Design the end cap that protects a servo motor's encoder. All lengths run rearward from its joint face.

- Rear housing: spigot 52.96 mm across and 3.5 high, with a 51 x 1 O-ring. Tapped M2.5 holes at (±26.7, ±16.5), in an end face 59 mm wide. Beyond the spigot, a deck 51 mm across reaches 5.5 mm.
- Inside: a circuit board 48 mm across, with parts up to 18.3 mm, and a shaft end turning at 6000 rpm that reaches 18.9 mm.
- Cable cover: 26 mm wide, from 6.5 to 21 mm, on a flat face 29 mm below the axis. It needs a wire opening of 13 x 7.4 mm centred at 15.5, and two M2 threads at 18 mm, ±10.2 across.
- The cap comes off whenever the encoder is serviced.
- Room behind the joint face: 39.5 mm.
- IP65; 20,000 caps a year.

A drafted cup with ears and a pad is a natural die casting, in A380. Only the rim, the register, the pad and the holes need cutting.

The register is 53 mm across and slides over the spigot, so the O-ring seals radially and doesn't depend on screw tension. The cup is 57 mm outside, with walls of about 2 to 2.6 mm. At 22 mm long with a 2 mm end, it clears the turning shaft by 1.1 mm.

One need is not met: the cap can't be pulled straight off in the room given. Its rim must pass the shaft end, which takes 18.9 + 22 = 40.9 mm, 1.4 mm more than the 39.5 mm there is. A shorter cap alone doesn't mend this, as the cable cover needs a face up to 21 mm, and 18.9 + 21 = 39.9 mm is still too much.

The lead engineer must therefore choose, before tooling is ordered, between two changes outside the cap:

- The rear housing's joint face, spigot and tapped holes move 2 mm rearward, and its deck stays. The cap's rim, register and ears move with them, while the cable cover and the closed end keep their places on the motor. The cap is then 20 mm long and needs 16.9 + 20 = 36.9 mm behind the moved face, where there is 37.5 mm. I prefer this, as the motor grows no longer. Both parts must change together: on the present face, a 20 mm cap would hit the turning shaft by 0.9 mm.
- The machine leaves 2 mm more room behind the motor, 41.5 mm in all, and the cap stays as it is.

Until that is settled, the cap is drawn 22 mm long, to fit the housing in the brief.

The screws lie outside the seal, in two side ears 4 mm thick, and can be reached from behind.

The pad is cast with 0.8 mm extra and milled flat at 29 mm, because a drafted face would tilt the cable cover's gasket. At the M2 holes the metal is over 5 mm thick, so they stay blind and no water gets in along the threads.

The part in CadQuery (millimetres):

```python
"""Encoder cap."""

from math import cos, radians, tan
import cadquery as cq

LEAD_IN = 0.4
M2, M2_5 = 2, 2.5
PITCH = {M2: 0.4}
CLEAR = {M2_5: 2.9}
FRAME = 60
BOLT_CIRCLE = 70
REAR_AT = 68
CAP_AT = 110.5
END_AT = 132.5
REAR_L = CAP_AT - REAR_AT
CAP_L = END_AT - CAP_AT
RELIEF_R, EDGE_R = 5, 1.5
RELIEF = BOLT_CIRCLE / 2 * cos(radians(45)) - RELIEF_R
REAR_DRAFT = 0.7
CAP_DRAFT = 1.5
CAP_REGISTER = 53
SPIGOT_L = 3.5
CAP_D, CAP_WALL, CAP_EDGE_R, EAR_T, EAR_X, EAR_Y = 57, 2, 1, 4, 26.7, 16.5
PAD_W, PAD_Y, PAD_STOCK = 27.4, 29, 0.8
CAP_ROOM_D = 52
CAP_ROOM_DRAFT = 2.2
CAST_R = 1
FEEDBACK_HOOD = dict(at=128.5, face=PAD_Y, screw_y=10.2, window=(13, 7.4), window_at=126, window_r=2.2, depth=8)
HOOD_TAP = 3.4


def lean(length, angle):
    return length * tan(radians(angle))


def four(x, y):
    return [(x, y), (-x, y), (-x, -y), (x, -y)]


def hood_plane(hood, origin_at=0):
    """The face that a hood sits on, for a piece whose origin is at that station."""
    return cq.Plane(origin=(0, -hood["face"], hood["at"] - origin_at), xDir=(0, 0, -1), normal=(0, -1, 0))


def outlet(hood, origin_at):
    """The window for the wires and the two blind tapped holes under a hood."""
    face = hood_plane(hood, origin_at)
    width, height = hood["window"]
    screws = [(0, hood["screw_y"]), (0, -hood["screw_y"])]
    window = (
        cq.Workplane(face)
        .center(hood["at"] - hood["window_at"], 0)
        .rect(height, width)
        .extrude(-hood["depth"])
        .edges("|Y")
        .fillet(hood["window_r"])
    )
    threads = cq.Workplane(face).pushPoints(screws).circle(M2 / 2).extrude(-HOOD_TAP)
    drills = (
        cq.Workplane(face)
        .pushPoints(screws)
        .circle((M2 - PITCH[M2]) / 2)
        .extrude(-(HOOD_TAP + 2 * PITCH[M2]))
    )
    return window.union(threads).union(drills)


def cap_body():
    """The encoder cap before its holes; z = 0 is its rim. The pad under the hood is cast with draft and milled flat."""
    shrunk, register, floor = lean(REAR_L, REAR_DRAFT), CAP_REGISTER / 2, CAP_L - CAP_WALL
    shell = (
        cq.Workplane("XY")
        .circle(CAP_D / 2)
        .extrude(CAP_L, taper=CAP_DRAFT)
        .faces(">Z")
        .edges()
        .fillet(CAP_EDGE_R)
    )

    ear_outline = cq.Sketch().rect(FRAME - 2 * shrunk, 2 * (RELIEF - shrunk)).vertices().fillet(EDGE_R)
    ears = cq.Workplane("XY").placeSketch(ear_outline).extrude(EAR_T, taper=2 * CAP_DRAFT)

    pad_outline = cq.Sketch().rect(PAD_W, FRAME / 4).vertices().fillet(CAP_EDGE_R)
    pad = (
        cq.Workplane("XY")
        .placeSketch(pad_outline)
        .extrude(CAP_L, taper=CAP_DRAFT)
        .translate((0, -PAD_Y - PAD_STOCK + FRAME / 8, 0))
    )

    step = SPIGOT_L + LEAD_IN
    room = (
        cq.Workplane("XZ")
        .polyline([
            (0, 0),
            (register + LEAD_IN, 0),
            (register, LEAD_IN),
            (register, step),
            (CAP_ROOM_D / 2, step),
            (CAP_ROOM_D / 2 - lean(floor - step, CAP_ROOM_DRAFT), floor),
            (0, floor),
        ])
        .close()
        .revolve(360, (0, 0, 0), (0, 1, 0))
        .faces(">Z")
        .edges("%CIRCLE")
        .fillet(CAST_R)
    )
    return shell.union(ears).union(pad).cut(room)


milled = cq.Workplane(hood_plane(FEEDBACK_HOOD, CAP_AT)).rect(3 * CAP_L, FRAME).extrude(FRAME / 4)
ear_holes = cq.Workplane("XY").pushPoints(four(EAR_X, EAR_Y)).circle(CLEAR[M2_5] / 2).extrude(CAP_L)

result = cap_body().cut(milled).cut(ear_holes).cut(outlet(FEEDBACK_HOOD, CAP_AT))
```
